- Closes the rear of a cabinet 1,600 mm wide and keeps it square. It also stiffens the case, which overhangs its legs by about 200 mm at each end.
- Datum: the middle of the opening, which is 1,560 x 528 mm.
- All round the opening runs a rebate 12 mm wide and 6 mm deep, so there is room for 1,584 x 552 mm. Apart from the straps, nothing may stand proud of it.
- Two uprights, 18 mm thick, meet the panel's inner face, with their middles 254 mm left and right of the datum.
- Two anti-tip straps are fixed through the panel into those uprights, 235 mm above the datum, with 4 mm screws.
- Load: a 300 N sideways shove on the cabinet's top.
- Dry, heated rooms. 300 a year.

A sheet that is stiff in its own plane holds the case square, so this is 6 mm plywood, the depth of the rebate. It measures 1,583 x 551 mm, which leaves 0.5 mm of play at each edge for squaring the case before the screws go in.

The screws do the work. There are 34, at 180 mm pitch along top and bottom and 140 mm up all four uprights. A 300 N shove puts about 33 N on each of the nine along the top. The outer rows run down the middle of the 12 mm rebate, so they keep 5.5 mm from the panel's edge. Their heads are countersunk to lie flush.

Two plain 4.5 mm holes let the strap screws pass into the uprights. The sheet is sawn, then drilled on the router.

The model, in CadQuery:

```python
"""Back. The origin is the middle of the opening, on the panel's outer face; +Y points down, so the strap holes, at -Y, are at the top."""

import cadquery as cq

WIDTH = 1600
BOARD = 18
OPENING = 528
DIVIDER_X = 254
OVERHANG = 2
BACK = 6
REBATE = 12
BACK_PLAY = 0.5
BACK_SCREW_X, BACK_SCREW_Z = range(-720, 721, 180), range(-210, 211, 140)  # the back carries the case's shear
STRAP_Z = 235
BACK_SCREW = (3, 20, 2, 3.4)
STRAP_SCREW = (4, 35, 2.8, 4.5)
SIDE_X = WIDTH / 2 - OVERHANG - BOARD / 2
SIDE_IN = SIDE_X - BOARD / 2
BACK_W, BACK_H = 2 * (SIDE_IN + REBATE - BACK_PLAY), OPENING + 2 * (REBATE - BACK_PLAY)
BACK_HOLES = [(x, s * (OPENING + REBATE) / 2) for s in (-1, 1) for x in BACK_SCREW_X] + [
    (x, z) for x in (-SIDE_IN - REBATE / 2, -DIVIDER_X, DIVIDER_X, SIDE_IN + REBATE / 2) for z in BACK_SCREW_Z]
STRAP_HOLES = [(s * DIVIDER_X, -STRAP_Z) for s in (-1, 1)]

back = (
    cq.Workplane("XY")
    .rect(BACK_W, BACK_H)
    .extrude(-BACK)  # a panel lies under the face that is worked first, z = 0
    .pushPoints(BACK_HOLES)
    .cskHole(BACK_SCREW[3], 2 * BACK_SCREW[0], 90)
    .pushPoints(STRAP_HOLES)
    .hole(STRAP_SCREW[3])
)

result = back
```
